- Keeps fingers that reach up from an open bay off a belt drive that pushes slides.
- Datum: the machine's left face x 0, bench z 0, and the front face of an upright main plate from which depths are measured forward. The plate can be drilled and tapped.
- The belt runs along x, 8 mm in front of the plate. Its pulleys, at x 25 and x 175, reach down to z 228.
- A belt clamp travels with it: 21 mm in front of the plate at most, its screws down to z 236.
- Further forward, the moving arm stays above z 258, and the heads of its screws, up to 23 mm in front of the plate, above z 251.
- Cover the belt from x 25 to x 183, the far side of its second pulley. The bay opens from x 154 on.
- A basket travels up and down from x 170 on, at least 25.5 mm in front of the plate. From x 195 on, its lift needs the room right back to the plate.
- The basket's front guide starts at x 156, 58.5 mm in front of the plate. A 10 mm post carries it from the plate at x 163.5, z 196.
- The cabinet's doors are 115 mm in front of the plate.
- Xylene drips and vapour.
- 150 a year.

The moving parts hang lowest close to the plate, so a flat cover would either hit the clamp or sit uselessly low in front. I fold the guard in a step instead.

Next to the plate it runs at z 215, 13 mm below the pulleys. It rises 22.5 mm in front of the plate, which clears the clamp by 1.5 mm, and goes on forward at z 243, 15 mm under the arm and 8 mm under its screws. The front edge, 98 mm out, is folded down by 20 mm, which stiffens it.

It is one piece of 1.5 mm stainless, 132 mm wide from x 22 to x 154, from where the step goes on alone to x 190. It has five bends of 1.5 mm inner radius. The laser cuts it, and passivation is all the finish it needs against xylene. A flange flat on the plate has two 4.5 mm holes for M4 screws, put in from the front.

A guard that ended at x 130 would leave the last 53 mm of the drive open, with the second pulley right over the bay. So the whole guard runs on to x 154, 2 mm short of the basket's front guide, and the step next to the plate, without flange or top, to x 190, 5 mm short of the lift's room. It passes 12 mm above the guide's post and 1.5 mm behind the basket, and its back edge stays 3 mm off the plate.

The second pulley's top is at z 244. From x 166 on the step's wall therefore rises to z 247, still 4 mm under the arm's screws, and the end is folded up to the same height. A finger that reaches straight up meets metal all along the belt; only one that bends over the wall, from the basket's way, still gets at it.

The guard goes on before the basket's front guide, and comes off only after it.

The model, in FreeCAD:

```python
"""Ejector guard. x is the machine's; the plate's front face is y 120, with the doors toward y 0; z 0 is 243 mm above the bench."""

import math
import FreeCAD as App
import Part
from FreeCAD import Vector

TRAY = 1.5  # stainless sheet
PLATE_Y = 120
GUARD_X, GUARD_Z, GUARD_SCREWS = (22, 154), 243, [(60, 200), (115, 200)]
STEP_END, WALL_FROM, WALL_TOP = 190, 166, 4  # the step goes on alone under the second pulley, and its wall rises in front of it
CLEAR = {3: 3.4, 4: 4.5, 5: 5.5}
BEHIND = Vector(0, -1, 0)


def outline(points):
    """A polygon in XY; the number with each point rounds that corner, which must then be square."""
    edges, ends = [], []
    for k, (p, r) in enumerate(points):
        if r:
            u = (points[k - 1][0] - p).normalize()
            v = (points[(k + 1) % len(points)][0] - p).normalize()
            start, end = p + u * r, p + v * r
            middle = p + (u + v) * (r * (1 - math.sqrt(0.5)))
            ends.append((start, end, Part.Arc(start, middle, end).toShape()))
        else:
            ends.append((p, p, None))
    for k, (start, end, arc) in enumerate(ends):
        if arc:
            edges.append(arc)
        edges.append(Part.LineSegment(end, ends[(k + 1) % len(ends)][0]).toShape())
    return Part.Face(Part.Wire(edges))


def folded(path, t, plane, length):
    """A bent sheet: path is one face of its section, and the metal lies to its left. The inner radius is t."""
    points = [Vector(*p) for p in path]
    ways = [(b - a).normalize() for a, b in zip(points, points[1:])]
    lefts = [Vector(-w.y, w.x, 0) for w in ways]
    near, far = [], []
    for k, p in enumerate(points):
        a, b = lefts[max(k - 1, 0)], lefts[min(k, len(lefts) - 1)]
        q, turn = p + (a + b) * (t / (1 + a.dot(b))), a.cross(b).z
        inner, outer = (t, 2 * t) if abs(turn) > 1e-6 else (0, 0)
        near.append((p, outer if turn > 0 else inner))
        far.append((q, inner if turn > 0 else outer))
    sheet = outline(near + far[::-1]).extrude(Vector(0, 0, length))
    return sheet.transformed(plane.toMatrix())


def across_x(x):
    """A sketch plane with y and z as its axes."""
    return App.Placement(Vector(x, 0, 0), App.Rotation(Vector(1, 1, 1), 120))


def across_y(y):
    """A sketch plane with x and z as its axes; it looks toward -y."""
    return App.Placement(Vector(0, y, 0), App.Rotation(Vector(1, 0, 0), 90))


riser, bend = PLATE_Y - 22.5, 2 * TRAY  # bend is the outer radius
back = PLATE_Y - bend  # the step's free edge

part = folded([(PLATE_Y, -50), (PLATE_Y, -28), (riser, -28), (riser, 0), (22, 0), (22, -20)], TRAY, across_x(GUARD_X[0]), GUARD_X[1] - GUARD_X[0])
# The step alone: beside each bend its edges lie where the bend begins, so that no relief need be cut
for start, end, top in ((GUARD_X[1], WALL_FROM, -bend), (WALL_FROM, STEP_END - bend, WALL_TOP)):
    part = part.fuse(folded([(back, -28), (riser, -28), (riser, top)], TRAY, across_x(start), end - start))
# Its end, folded up
part = part.fuse(folded([(STEP_END - TRAY, WALL_TOP), (STEP_END - TRAY, -28), (WALL_FROM, -28)], TRAY, across_y(back), back - riser - TRAY))
part = part.removeSplitter()
for x, z in GUARD_SCREWS:
    part = part.cut(Part.makeCylinder(CLEAR[4] / 2, TRAY, Vector(x, PLATE_Y, z - GUARD_Z), BEHIND))

result = part
Part.show(result)
```
